A servo motor's stator core has an inner star of twelve teeth, onto which finished coils are slid from outside. This sheet is one layer of the ring that then goes over them along the axis and closes the magnetic circuit, at up to 417 Hz. About the shaft axis, the teeth are 7.4 mm wide and end on an 83.03 mm circle; the coils with their paper reach 80.3 mm; and plastic cheeks 7 mm wide reach 41.1 mm from the axis over each tooth. The ring goes into an aluminium bore of 89 mm with room for glue, and a 5 mm key, in line with one tooth, reaches in to 43.4 mm from the axis and carries 19.1 N m. Each star layer is 0.35 mm thick. 4.62 million sheets a year.

Flux that alternates at 417 Hz calls for thin, insulated electrical steel, so I use M270-35A in the star's 0.35 mm with a phosphate coat. One stroke of a compound die cuts bore and outline together, which keeps them concentric.

The 80.4 mm bore just clears the papered coils. Twelve notches reach out to 83 mm, so the teeth's ends press in with 0.03 mm on the diameter and leave no air gap there. The notches are 7.42 mm wide, which lets the plastic cheeks pass as the ring goes on.

Half a tooth's flux needs 3.7 mm of iron, and the ring has 4.26 mm between notches. The outside is 88.92 mm, for 0.08 mm of glue on the diameter. The key's groove lies behind the middle of a tooth, where the flux divides, and leaves 1.8 mm of steel.

The part in CadQuery (millimetres):

```python
"""Yoke lamination."""

import cadquery as cq

SLIP = 0.04
STATOR_KEY_W = 5
STATOR_KEYWAY_DEPTH = 1.2
SHEET_T = 0.35
TEETH = 12
STATOR_D = 89
YOKE_BORE = 80.4
TOOTH_W = 7.4
TOOTH_END = 41.5
NOTCH_PLAY = 0.02
CORE_PLAY = 0.08  # on the diameter; epoxy fills it and is cured at 120 C, so the housing grips the core at every lower temperature


def yoke():
    notched = (
        cq.Workplane("XY")
        .circle(YOKE_BORE / 2)
        .extrude(SHEET_T)
        .union(
            cq.Workplane("XY")
            .polarArray(TOOTH_END, 0, 360, TEETH)
            .rect(TOOTH_W, TOOTH_W + NOTCH_PLAY)
            .extrude(SHEET_T)
        )
        .intersect(cq.Workplane("XY").circle(TOOTH_END).extrude(SHEET_T))
    )
    keyway = (
        cq.Workplane("XY")
        .center(0, STATOR_D / 2)
        .rect(STATOR_KEY_W + SLIP, 2 * STATOR_KEYWAY_DEPTH)
        .extrude(SHEET_T)
    )
    return (
        cq.Workplane("XY")
        .circle((STATOR_D - CORE_PLAY) / 2)
        .extrude(SHEET_T)
        .cut(keyway)
        .cut(notched)
    )


result = yoke()
```
